Under the nose of a spraying drone, a 110 g radar and a 12 g camera must be held facing forward, 300 a year. From the underside of the frame, midway between two M4 fixing points at x = ±30, with y forward and x to the drone's left, the tank's chin hangs 12 mm below the frame from y = 14 to 72, with a 20 mm drain fitting and hose at (22, 42). The radar's back lies at y = 80, centred 78 mm down, with M3 clearance holes at ±59 across and ±20 up; the camera is a 19 mm cube centred at y = 68 that looks out above the radar through a 14 mm lens, with two M3 threads in its top, 5 mm either side of the middle and 5 mm behind it. The cables need tying, and spray reaches everything.

The bracket has to pass under the chin and then turn down, which is one bend in a flat sheet. I laser-cut it from 5052-H32 and bend it to a 4 mm inside radius. The shelf hangs on 15 mm spacers, leaving 3 mm below the tank.

The load is slight: at ten times gravity radar and camera weigh 12 N. The sheet's 3.04 mm is there for the radar's screws, as it gives an M3 thread six turns and saves loose nuts.

The upright plate is 128 × 58 mm with a 90 × 32 mm opening, so metal stays round the screws. The camera hangs under the shelf and looks out through a 21 mm window cut through the bend. Two 14 mm windows flank it; four strips, 25 mm wide together, still join shelf and plate.

A 26 mm hole clears the drain fitting. A 6 mm hole near each edge lets a cable tie pass round the side. The piece is anodised.

CAD program (CadQuery, mm):

```python
"""Radar bracket. A bent sheet that hangs from the front beam, reaches under the tank's chin and carries radar and camera.

Drawn where it sits on the drone: z is up from the ground and the nose points to -Y.
The brief's datum is at (0, -228, 408.96); its x is the same, its y runs the other way."""

import math

import cadquery as cq

BOTH = (1, -1)
CLEAR = {3: 3.4, 4: 4.5, 5: 5.5}  # clearance holes, ISO 273 medium
PLATE = 3.04  # thickness of the frame's plates and of this sheet
ROOT_Z = 440
BAY = 56  # between the plates
FLOOR_Z = ROOT_Z - BAY / 2
UNDER_Z = FLOOR_Z - PLATE
FRAME_Y = 236
RAIL_FLANGE = 16
BEAM_SCREWS = (-88, -30, 30, 88)
WELL_Y = 217
CHIN_DRAIN = (22, -270)
RADAR = (130, 68, 16)
RADAR_Y, RADAR_Z, BRACKET_DROP = -308, 331, 15
RADAR_SCREWS = [(i * 59, j * 20) for i in BOTH for j in BOTH]
BRACKET_THICK, BRACKET_BEND, BRACKET_HALF = PLATE, 4, 48
BRACKET_TIE = (40, -248)  # a cable tie passes here and round the edge
BRACKET_Z = UNDER_Z - BRACKET_DROP - BRACKET_THICK  # its underside
CAMERA_Y = -296
CAMERA_SCREWS = [(-5, 5), (5, 5)]


def slab(xs, ys, zs, radius=0):
    """A block between two x, two y and two z, with its upright edges rounded."""
    block = cq.Workplane("XY", origin=(min(xs), min(ys), min(zs))).box(
        abs(xs[1] - xs[0]), abs(ys[1] - ys[0]), abs(zs[1] - zs[0]), centered=False
    )
    return block.edges("|Z").fillet(radius) if radius else block


def both_sides(points):
    """Completes an outline that is given for +x."""
    return points + [(-x, y) for x, y in reversed(points) if x]


BRACKET_SPOTS = [(x, RAIL_FLANGE / 2 - FRAME_Y) for x in BEAM_SCREWS if abs(x) < 50]  # these two also carry the radar bracket
BRACKET_WINDOWS = [(0, 21), (-23, 14), (23, 14)]  # middle and width
BRACKET_WINDOW_Y, BRACKET_WINDOW_Z, BRACKET_BACK = -296, 367, -WELL_Y - 3
BRACKET_PLATE = (RADAR[0] - 2, RADAR[1] - 10)
BRACKET_HOLES = [
    (BRACKET_SPOTS, CLEAR[4]),
    ([(x, CAMERA_Y + y) for x, y in CAMERA_SCREWS], CLEAR[3]),
    (both_sides([BRACKET_TIE]), 6),
    ([CHIN_DRAIN], 26),
]

t, r = BRACKET_THICK, BRACKET_BEND
neck = BRACKET_HALF - 11  # half the width of the bend


def radar_seat():
    """The upright end of the radar bracket, about the radar's middle."""
    plane = cq.Workplane("XZ", origin=(0, RADAR_Y, RADAR_Z))
    seat = plane.rect(*BRACKET_PLATE).extrude(-t).edges("|Y").fillet(5)
    tab = slab((-neck, neck), (RADAR_Y, RADAR_Y + t), (RADAR_Z, BRACKET_Z - r))
    opening = plane.rect(90, 32).extrude(-t).edges("|Y").fillet(6)
    screws = plane.pushPoints(RADAR_SCREWS).circle(3 / 2).extrude(-t)
    return seat.union(tab).cut(opening).cut(screws)


def bracket_shelf():
    zs = (BRACKET_Z, BRACKET_Z + t)
    shelf = slab((-BRACKET_HALF, BRACKET_HALF), (RADAR_Y + 9, BRACKET_BACK), zs, 5)
    shelf = shelf.union(slab((-neck, neck), (RADAR_Y + t + r, BRACKET_BACK), zs))
    for where, d in BRACKET_HOLES:
        shelf = shelf.cut(cq.Workplane("XY", origin=(0, 0, BRACKET_Z)).pushPoints(where).circle(d / 2).extrude(t))
    return shelf


def bracket_bend():
    """The quarter turn between the shelf and the seat."""
    c = math.sqrt(0.5)
    return (
        cq.Workplane("YZ", origin=(0, RADAR_Y + t + r, BRACKET_Z - r))
        .moveTo(-r - t, 0)
        .threePointArc((-(r + t) * c, (r + t) * c), (0, r + t))
        .lineTo(0, r)
        .threePointArc((-r * c, r * c), (-r, 0))
        .close()
        .extrude(neck, both=True)
    )


piece = bracket_shelf().union(bracket_bend()).union(radar_seat())
for x, width in BRACKET_WINDOWS:
    piece = piece.cut(
        slab((x - width / 2, x + width / 2), (RADAR_Y, BRACKET_WINDOW_Y), (BRACKET_WINDOW_Z, BRACKET_Z + t))
    )

result = piece
```
